This is the side wall of a small robot's card rack. It also ties the robot's posts to the beam that carries its arm. We need four a year, and one part should serve left and right.

Datum: the floor point under the wheel axle, x forward, z up. Five cross rails, 20 wide and 10 high, end on the wall at (x, z) = (-150, 180), (-150, 340), (-100, 340), (58.5, 180) and (58.5, 340). Each has two M3 threads 5 mm either side of its middle. Two posts lie against the outer face, with 3.4 mm holes at x = ±38 and z = 185, 272 and 355. The arm's beam, 12 × 40, ends at x = 84, z = 355, with M4 threads at z = 343 and 367. It brings about 4.5 N·m and 15 N to each wall. The frame's top rail lies above, its underside at z = 375. Dry indoor use; keep it light.

Everything that meets this wall does so flat, so it is a plain 2 mm sheet of 5052, laser-cut with no bends. Without bends it has no hand, and the same part turns over for the other side.

The hardest-worked place is the beam's end. 4.5 N·m on two screws 24 mm apart is 188 N each, or 188 / (4 × 2) = 23 MPa of bearing pressure in the sheet, which is low for this alloy.

The outline follows the loads. It is 210 mm high from x = -48 to 90, where posts and beam attach, and drops to 170 mm behind, where it only holds rails. The rail and post holes are 3.4 mm and the beam's are 4.5 mm, so the screws have play for squaring up the frame.

Four 60 mm and two 36 mm holes take out 13,300 mm² between the fixing points and save about 70 g per wall. Corners are rounded 2 mm for handling.

CAD program (CadQuery, mm):

```python
"""Rack side, drawn flat: x is forward, y is the height above the floor (the brief's z), and the thickness runs along z."""

import cadquery as cq

CLEAR = {2: 2.4, 3: 3.4, 4: 4.5, 5: 5.5, 6: 6.6, 10: 11}  # ISO 273 medium
SIDE_T = 2
FRAME_TOP = 375
RACK_REAR, RACK_FRONT, RACK_BOTTOM = -160, 90, 165
POST_X = 48
POST_SCREW_Z = (185, 272, 355)
POST_SCREW_IN = 10
SIDE_HOLES = [(-105, 298, 60), (-105, 222, 60), (0, 318, 60), (0, 222, 60), (60, 296, 36), (60, 236, 36)]
RAIL_H = 10
RAIL_END_SCREW = 5
RAIL_LOW, RAIL_HIGH, RAIL_REAR_X, RAIL_MID_X, RAIL_FRONT_X = 180, 340, -150, -100, 58.5
RAILS = [(x, z) for x in (RAIL_REAR_X, RAIL_FRONT_X) for z in (RAIL_LOW, RAIL_HIGH)] + [(RAIL_MID_X, RAIL_HIGH)]
BEAM_T, BEAM_H, BEAM_SCREW = 12, 40, 12
BEAM_Z = FRAME_TOP - BEAM_H / 2
SIDES = (1, -1)


def cut_circles(body, points, d):
    return body.cut(cq.Workplane("XY").pushPoints(points).circle(d / 2).extrude(SIDE_T))


low, high = RAIL_LOW - RAIL_H / 2, RAIL_HIGH + RAIL_H / 2
side = (
    cq.Workplane("XY")
    .polyline([(RACK_REAR, low), (-POST_X, low), (-POST_X, RACK_BOTTOM), (RACK_FRONT, RACK_BOTTOM), (RACK_FRONT, FRAME_TOP),
               (-POST_X, FRAME_TOP), (-POST_X, high), (RACK_REAR, high)])
    .close()
    .extrude(SIDE_T)
    .edges("|Z")
    .fillet(2)
)
for x, z, d in SIDE_HOLES:
    side = cut_circles(side, [(x, z)], d)
side = cut_circles(side, [(x + s * RAIL_END_SCREW, z) for x, z in RAILS for s in SIDES], CLEAR[3])
side = cut_circles(side, [(s * (POST_X - POST_SCREW_IN), z) for z in POST_SCREW_Z for s in SIDES], CLEAR[3])
side = cut_circles(side, [(RACK_FRONT - BEAM_T / 2, BEAM_Z + s * BEAM_SCREW) for s in SIDES], CLEAR[4])

result = side
```
